After the palm lets go, this spring returns a hand lever so that a safety hook locks again.

Datum: the lever's pivot, x along the lever, y toward the palm, mid-plane z = 0; mm, lever at rest.
- It sits round a bush 13.5 across, between the hook's shank at z = 3.5 and the lever's cheek at z = 9.75.
- It pushes on the underside of the lever's web at y = 11.5, on the side where x is negative.
- It anchors in an open hollow in the edge of the 7 thick shank, with the wire's centre at (−23.1, −4.9).
- The lever turns 33° anticlockwise when pressed.
- At the lever's end, 35.5 from the pivot along x, the force is to stay between 5 and 40 N through the stroke.
- Grit and rain reach it. 60,000 a year.

The space is a ring 6.25 mm high, which suits a torsion spring. I use 1.6 mm hard-drawn spring wire, grade DH. Fitted, with the lever at rest, the coils have 16.6 mm mean diameter and 2.5 turns, as drawn. The free spring is coiled with 34° less wind, to about 17.2 mm and 2.4 turns. The coils fill z = 3.6 to 9.3. Pressing the lever winds them tighter, and the bore shrinks from 15 to about 14.4 mm, still clear of the 13.5 mm bush.

Its rate, legs included, is about 460 N·mm per radian. Fitted 34° wound up it gives 270 N·mm, which is 8 N at the lever's end. Fully pressed, at 67°, it gives 540 N·mm and 15 N. The stress is then 32 × 540/(π × 1.6³) = 1,340 MPa, within what such wire carries.

One leg runs straight to the web at x = −18. The other reaches over the hollow and bends down across the full thickness of the shank, so it cannot slip off the edge. The wire is stress relieved, zinc plated and baked.

CAD program (FreeCAD, mm):

```python
"""Lever spring, drawn as fitted with the lever at rest. The free spring has 34 degrees less wind, so don't coil it to this shape."""

from math import acos, atan2, cos, degrees, radians, sin, sqrt

import FreeCAD as App
import Part
from FreeCAD import Vector

LEVER_SWING = 33
LEVER_T = 2
LEVER_WEB = 13.5
LEVER_ROOF = LEVER_WEB - LEVER_T
SHANK_T = 7
LEVER_WIRE = 1.6
COIL_GAP = 0.05
WIRE_BEND_R = 3
LEVER_HOOK = Vector(-22, 8.5, 0)
LEVER_SWUNG = App.Rotation(Vector(0, 0, 1), LEVER_SWING).multVec(LEVER_HOOK)
LEVER_SPRING = dict(wire=LEVER_WIRE, coil=8.3, turns=2, hand=-1, inner=4.4,
                    leg=Vector(-18, LEVER_ROOF - LEVER_WIRE / 2, 0),
                    hook=LEVER_SWUNG, end=-SHANK_T / 2)


def polar(radius, angle):
    return Vector(radius * cos(radians(angle)), radius * sin(radians(angle)), 0)


def coil_run(wire, coil, leg, hook, inner, turns, hand):
    """Where a spring's coil starts (angle), how far it winds (degrees) and how high it ends. hand: 1 if it winds anticlockwise from the leg."""
    start = degrees(atan2(leg.y, leg.x) + hand * acos(coil / leg.Length))
    stop = degrees(atan2(hook.y, hook.x) - hand * acos(coil / hook.Length))
    wound = 360 * turns + hand * (stop - start) % 360
    return start, wound, inner + (wire + COIL_GAP) * wound / 360


def spline_through(points, first_dir, last_dir):
    """Cubic spline through evenly spaced points, with unit tangents at its ends."""
    last = len(points) - 1
    gap = (points[1] - points[0]).Length

    # each pole follows from its point and its two neighbours; the rounds settle quickly
    poles = list(points)
    for _ in range(50):
        poles[0] = (points[0] * 3 + first_dir * gap - poles[1]) / 2
        for k in range(1, last):
            poles[k] = (points[k] * 6 - poles[k - 1] - poles[k + 1]) / 4
        poles[last] = (points[last] * 3 - last_dir * gap - poles[last - 1]) / 2

    # the end poles set the end points and tangents
    poles = (
        [points[0], points[0] + first_dir * (gap / 3)]
        + poles[1:last]
        + [points[last] - last_dir * (gap / 3), points[last]]
    )
    mults = [4] + [1] * (last - 1) + [4]
    knots = [gap * k for k in range(last + 1)]
    curve = Part.BSplineCurve()
    curve.buildFromPolesMultsKnots(poles, mults, knots, False, 3)
    return curve


def make_spring(wire, coil, leg, hook, end, inner, turns, hand):
    """Leg, coil, arm and hook, of one wire, on the shank's upper side."""
    start, wound, outer = coil_run(wire, coil, leg, hook, inner, turns, hand)
    steps, z = round(wound / 15), Vector(0, 0, 1)
    points = [polar(coil, start + hand * wound * k / steps) + z * (inner + (outer - inner) * k / steps) for k in range(steps + 1)]

    foot = leg + z * inner
    foot_dir = (points[0] - foot).normalize()
    corner = hook + z * outer
    arm_dir = (corner - points[-1]).normalize()

    # the bend from the arm down into the hook
    bend_start = corner - arm_dir * WIRE_BEND_R
    bend_end = corner - z * WIRE_BEND_R
    bend_mid = bend_start - z * WIRE_BEND_R + (arm_dir + z) * (WIRE_BEND_R / sqrt(2))

    path = Part.Wire([
        Part.makeLine(foot, points[0]),
        spline_through(points, foot_dir, arm_dir).toShape(),
        Part.makeLine(points[-1], bend_start),
        Part.Arc(bend_start, bend_mid, bend_end).toShape(),
        Part.makeLine(bend_end, hook + z * end),
    ])
    profile = Part.Wire([Part.makeCircle(wire / 2, foot, foot_dir)])
    return path.makePipeShell([profile], True, False)


result = make_spring(**LEVER_SPRING)
Part.show(result)
```
